This is the front cross member of a field robot's welded deck, 2200 mm wide outside and 50 mm deep throughout. Measured from the rail's middle, it meets a 50 mm square side rail at each end, and five stringers 25 wide butt on its rear face at -460, -210, 0, 209 and 409. Two plates for a mast are welded to its front face, either side of the middle.

At ±835 a solid round boss, 29.8 across, stands upright through the rail and takes a leg bracket's screw, which pulls with up to 1.4 kN. At ±566, 8.5 ahead of the centre line, an M6 screw in the top stops a solar panel. The robot works outdoors in rain and dust; 12 rails are needed a year.

The rail must carry a concentrated pull near each end and weld to everything around it, so I take 50 mm square 6061-T6 tube, sawn and drilled in a jig. Both ends are mitred at 45 degrees: 2200 long in front, 2100 behind. The mitres close the corners without end caps.

The wall is 2.5 mm. Taken as held at the side rail and the nearest stringer, 666 mm apart, the rail bends with 215 N m at the boss. With the boss's holes deducted from the section that is about 57 MPa, modest enough for metal beside a weld.

The boss holes are 30 mm, through both walls, so the screw's pull reaches top and bottom alike. A 2.5 mm wall is too thin for a good M6 thread, so the panel stops get countersunk 9 mm holes for rivet nuts.

The model, in FreeCAD:

```python
"""Front rail."""

import FreeCAD as App
import Part
from FreeCAD import Vector

DECK_L, DECK_W = 1700, 2200
BEAM, CROSS_WALL = 50, 2.5
RAIL_X = (DECK_L - BEAM) / 2
BEAM_X = 535  # the two cross beams, under the panel clamps
LEG_BOSS_D = 30
RIVET_NUT_D = 9
PANEL_L = 1640
PANEL_W = 992
PANEL_X = 8
PANEL_GAP = 140
PANEL_Y = (PANEL_GAP + PANEL_W) / 2
PANEL_STOP = PANEL_L / 2 + 5.5  # from a panel's middle to the screw whose head stops each end
FRONT_X = 575
FRONT_Y = 895
FRONT_CLAMPS = [(BEAM_X - FRONT_X, 20), (BEAM_X - FRONT_X, -240), (RAIL_X - FRONT_X, -60)]
Z = Vector(0, 0, 1)


def tube(length, width, height, wall):
    outer = Part.makeBox(length, width, height, Vector(-length / 2, -width / 2, -height / 2))
    long_edges = [e for e in outer.Edges if abs(e.Length - length) < 1e-6]
    outer = outer.makeFillet(min(wall, 2), long_edges)
    inner = Part.makeBox(length + 2, width - 2 * wall, height - 2 * wall,
                         Vector(-length / 2 - 1, wall - width / 2, wall - height / 2))
    return outer.cut(inner)


def rivet_nut_hole(x, side, y=0):
    """In the top (1) or the underside (-1) of a frame member."""
    at, along = Vector(x, y, side * BEAM / 2), Z * -side
    countersink = RIVET_NUT_D + 1
    depth = (countersink - RIVET_NUT_D) / 2
    mouth = Part.makeCone(countersink / 2, RIVET_NUT_D / 2, depth, at, along)
    return mouth.fuse(Part.makeCylinder(RIVET_NUT_D / 2, 6 - depth, at + along * depth, along))


def boss_hole(x, d):
    """Through both walls of a frame member."""
    return Part.makeCylinder(d / 2, BEAM + 2, Vector(x, 0, -BEAM / 2 - 1), Z)


def clamp_holes(clamps, leg_y):
    """For the bosses of the left and the right leg bracket, in one cross member."""
    return [boss_hole(side * (leg_y + y), LEG_BOSS_D) for _, y in clamps for side in (-1, 1)]


def stop_holes(end):
    """For the screws at the panels' front (1) or rear (-1) ends."""
    return [rivet_nut_hole(side * PANEL_Y, 1, y=RAIL_X - PANEL_STOP - end * PANEL_X) for side in (-1, 1)]


length, width, wall = DECK_W, BEAM, CROSS_WALL
holes = stop_holes(1) + clamp_holes(FRONT_CLAMPS[2:], FRONT_Y)

member = tube(length, width, BEAM, wall)

# the long side is -y
corners = [(-length / 2, -BEAM / 2), (length / 2, -BEAM / 2), (length / 2 - BEAM, BEAM / 2), (BEAM - length / 2, BEAM / 2)]
outline = Part.makePolygon([Vector(x, y, -BEAM) for x, y in corners + corners[:1]])
member = member.common(Part.Face(outline).extrude(Z * (2 * BEAM)))

for hole in holes:
    member = member.cut(hole)

result = member
Part.show(result)
```
